- A toy accordion needs this reed three times, once for the melody and twice in its chords: 300,000 a year.
- Note: G4, 392 Hz, trimmed by hand at the end.
- It sits on either face of a 1.9 mm plate and swings through a slot 3.1 mm wide, whose length follows the reed, up to 27 mm; just beyond that, the glued strip of the film flaps crosses the plate.
- Measured from the slot's end at the fixing, a 1.5 mm rivet stands 2.8 mm back. The free area there is 7.5 mm long and 8 mm wide, centred on the slot.
- Playing pressure is 0.3 to 1 kPa. The reed must still stand open at 1.5 kPa.

A middle note needs no extra weight or stiffness, so the blade is ground to an even 0.25 mm, the simplest profile to hold.

In phosphor bronze (110 GPa, 8.8 g/cm³) a blade 18.83 mm long gives 0.1615 x 3,535 m/s x 0.25 mm / (18.83 mm)² = 402.5 Hz with a rigid root. The heel gives a little, and the length allows for that to reach 392 Hz. Scraping takes out the rest.

At 1.5 kPa the tip bends 1.5 x 0.0015 x 18.83⁴ / (110,000 x 0.25³) = 0.16 mm. It is set 0.28 mm clear, so it stays open.

The tongue is blanked with a 6 mm wide heel, left 0.46 mm thick for the rivet. The 3 mm blade has 0.05 mm a side in its slot, and the 1.6 mm hole gives the play to centre it.

CAD program (CadQuery, mm):

```python
"""Tongue G4."""

from math import sqrt
import cadquery as cq

HZ = dict(C3=131, G3=196, B3=247, C4=262, D4=294, E4=330, F4=349, G4=392, A4=440, B4=494, C5=523, D5=587, E5=659, F5=698, G5=784, A5=880, B5=988)
TONGUE_W = 3
PROFILES = [(250, 0.2, 0.44, 102500), (500, 0.25, 0.25, 139000), (1000, 0.3, 0.15, 181000)]
LEAST_SET, SET_HZ = 0.15, 140  # a tip stands clear by LEAST_SET + (SET_HZ / Hz) squared, more than 1.5 kPa bends it
HEEL_W = 6
HEEL_L = 6
HEEL_T = 0.46
HEEL_R = 1
RUN_OUT = 0.5
RIVET_HOLE = 1.6
RIVET_BACK = 2.8


def blade(note):
    """Length of a tongue, its thickness at root and tip, and the gap under its tip."""
    _, root, tip, stiffness = next(row for row in PROFILES if HZ[note] < row[0])
    return round(sqrt(stiffness / HZ[note]), 2), root, tip, LEAST_SET + (SET_HZ / HZ[note]) ** 2


def tongue_outline(note):
    length = blade(note)[0]
    heel = (
        cq.Workplane("XY")
        .center(0, (HEEL_R + HEEL_L) / 2)
        .rect(HEEL_W, HEEL_L - HEEL_R)
        .extrude(HEEL_W)
        .edges("|Z")
        .fillet(0.4)
    )
    strip = (
        cq.Workplane("XY")
        .center(0, (HEEL_R - length) / 2)
        .rect(TONGUE_W, length + HEEL_R)
        .extrude(HEEL_W)
    )
    rivet = cq.Workplane("XY").center(0, RIVET_BACK).circle(RIVET_HOLE / 2).extrude(HEEL_W)
    x = TONGUE_W / 2 + 0.1
    corners = cq.selectors.BoxSelector((-x, HEEL_R - 0.1, 0.1), (x, HEEL_R + 0.1, HEEL_W - 0.1))
    return heel.union(strip).edges("|Z").edges(corners).fillet(HEEL_R).cut(rivet)


def make_tongue(note):
    """A ground blade on a thick heel, set up a little so that it starts. Each is centred in its slot as it is riveted."""
    length, root, tip, gap = blade(note)
    return (
        cq.Workplane("YZ")
        .polyline([(HEEL_L, 0), (HEEL_L, HEEL_T), (RUN_OUT, HEEL_T), (0, root), (-length, gap + tip), (-length, gap), (0, 0)])
        .close()
        .extrude(HEEL_W / 2, both=True)
        .edges("|X")
        .edges(cq.selectors.NearestToPointSelector((0, 0, root)))
        .fillet(HEEL_R)
        .intersect(tongue_outline(note))
    )


result = make_tongue("G4")
```
